- The lid of a top-loading steam steriliser turns on this pin, through 110° at each opening.
- All widths are from the middle of the hinge, and the same on both sides. The lid's arms fill 30 to 40 mm and have 12.1 mm holes. The vessel's cheeks fill 40.3 to 50.3 mm.
- The cheeks have upright slots, 12.3 mm wide and 15.8 mm high. In them the pin rises and sinks with the lid as its gasket is pressed, so it must stay loose there.
- Beyond the cheeks there is free room out to 75 mm.
- Worst load from the lid's weight, when it leans open on its stop: 118 N × 104 mm / 28 mm = 440 N, plus the lid's own 118 N, so at most 560 N.
- The pin must not wander out, but the lid has to come off for service.
- Damp room, disinfectant; 1,500 a year.

Because the pin must float in its slots and still come out for service, it is held by a spring clip at each end and fixed to nothing. It is 12 mm bright 304 bar, faced, chamfered 0.5 mm and grooved on a lathe. The bar's own surface is the bearing.

- Each groove is 9 mm in diameter and 1.15 mm wide, for a standard 1.1 mm clip. It starts 0.8 mm outside the cheek, so the clip does not pinch and the pin can ride up and down.
- Beyond the groove 3.9 mm of bar remains to back the clip. That makes the pin 112.2 mm long.
- Arm and cheek lie side by side, with 10.3 mm between their centres. Half of 560 N at that lever bends the pin with 2.9 N m, or 17 MPa. The grooves lie outside the cheeks, where there is no bending.

CAD program (build123d, mm):

```python
"""Hinge pin."""

from build123d import *

HINGE_T = 10
ARM_Y = 30
HINGE_PIN = 12
CHEEK_Y = ARM_Y + HINGE_T + 0.3
CLIP_Y, CLIP_D, CLIP_W = CHEEK_Y + HINGE_T + 0.8, 9, 1.15  # groove for DIN 6799 size 9


def turned(profile):
    """A body of revolution about z from its (r, z) outline."""
    with BuildPart() as body:
        with BuildSketch(Plane.XZ):
            Polygon(*profile, align=None)
        revolve(axis=Axis.Z)
    return body.part


HINGE_PIN_END = CLIP_Y + 5

r = HINGE_PIN / 2
half = [(r, CLIP_Y), (CLIP_D / 2, CLIP_Y), (CLIP_D / 2, CLIP_Y + CLIP_W), (r, CLIP_Y + CLIP_W), (r, HINGE_PIN_END - 0.5), (r - 0.5, HINGE_PIN_END), (0, HINGE_PIN_END)]

result = turned([(x, -z) for x, z in half[::-1]] + half)
```
